The robot's electrical cabinet has a case in two halves, and this is the lower one. The upper half is 300 mm wide and 372 mm deep and ends at a seam 200 mm above the cabinet's bottom, where the two are welded. The case slides over an equipped back panel. It is screwed there to two M5 lugs, one in each side, 12.5 mm from the rear edge and 22 mm above the bottom. The left side takes a 22 mm stop button with a 38 mm head, an M20 socket for the control desk, and a 22 mm main switch, whose 48 mm square body reaches 62 mm in from the wall's outer face and which has a 60 mm square handle. Cables enter from below through six M20 glands, with nuts 24 mm across flats. An 80 mm fan on the panel needs air from below. Painted, indoors, ten a year.

Two bends make floor and sides in one piece, so the lower corners need no weld. I take 2 mm DC01, which bends cleanly to a 2 mm inner radius, and cut every opening in the flat.

The six gland holes lie in one row, 150 mm from the back. The closest are 34 mm apart, and a nut is 28 mm over its corners.

The air inlet is nearer the door, 270 mm from the back, so that air crosses the cabinet on its way to the fan. Its 21 slots of 56 × 5 mm open 58 cm²; the fan's own ring is about 37 cm².

On the left, stop button and socket are 56 mm from the back and 55 mm apart. The main switch is lower and further forward, 215 mm from the back, where its body clears the floor by 34 mm. The edges are broken by hand.

CAD program (CadQuery, mm):

```python
"""Cabinet tray. Seen from the door, +x is the left side; y starts at the rear edge, and z at the cabinet's bottom."""

import cadquery as cq

RAIL_W = 15
CAB_W = 300
CAB_H = 400
CAB_D = 372
CAB_T = 2
PANEL_T = 5
CAB_GLANDS, STOP_AT, HOST_AT, SWITCH_AT = [(x, 150) for x in (-122, -88, -54, -20, 50, 110)], (160, 56), (105, 56), (60, 215)
PANEL_LUG_Y = 178  # the back is equipped and hung while it is open; the case slides over it, on to four lugs
CLEARANCE = {3: 3.4, 4: 4.5, 5: 5.5, 6: 6.6, 8: 9, 10: 11, 12: 13.5, 16: 17.5}
EDGE_BREAK = 0.3  # on cut edges that a hand meets; it is drawn only where the fitter dresses it by hand, and no program cuts it


def dress(body, edges):
    """Edges that are broken by hand, on pieces too large or heavy for the tumbler."""
    return body.newObject(edges).chamfer(EDGE_BREAK)


def openings(body, side):
    """A plate's slots and windows, on its top (1) or its underside (-1)."""
    face = body.faces("<Z" if side < 0 else ">Z").val()
    return [edge for wire in face.innerWires() if len(wire.Edges()) > 1 for edge in wire.Edges()]


def channel(width, height, t, r, y0, y1):
    """A bent channel along y: the web lies on z = 0, and the flanges stand up."""
    outside = (
        cq.Workplane("XY", origin=(0, y0, 0))
        .box(width, y1 - y0, height, centered=(True, False, False))
        .edges("|Y and <Z")
        .fillet(r + t)
    )
    inside = (
        cq.Workplane("XY", origin=(0, y0, t))
        .box(width - 2 * t, y1 - y0, height - t, centered=(True, False, False))
        .edges("|Y and <Z")
        .fillet(r)
    )
    return outside.cut(inside)


PANEL_LUG_Z = PANEL_T + RAIL_W / 2


def case_half():
    """y runs from the back to the door."""
    lug_holes = (
        cq.Workplane("YZ")
        .center(PANEL_LUG_Z, CAB_H / 2 - PANEL_LUG_Y)
        .circle(CLEARANCE[5] / 2)
        .extrude(CAB_W / 2, both=True)
    )
    return channel(CAB_W, CAB_H / 2, CAB_T, CAB_T, 0, CAB_D).cut(lug_holes)


def case_rims(body):
    """Both ends, inside and outside; the seam between the halves is welded."""
    return body.faces("<Y or >Y").edges("not >Z").vals()


tray = case_half()
tray = tray.cut(
    cq.Workplane("XY").pushPoints([(-x, y) for x, y in CAB_GLANDS]).circle(20.4 / 2).extrude(CAB_T)
)
for d, (height, y) in ((22.4, STOP_AT), (20.4, HOST_AT), (22.4, SWITCH_AT)):
    tray = tray.cut(
        cq.Workplane("YZ", origin=(CAB_W / 2, 0, 0)).center(y, height).circle(d / 2).extrude(-CAB_T)
    )

# the air inlet
tray = tray.cut(
    cq.Workplane("XY", origin=(0, 270, 0)).rarray(70, 12, 3, 7).slot2D(56, 5).extrude(CAB_T)
)

result = dress(tray, case_rims(tray) + openings(tray, -1))
```
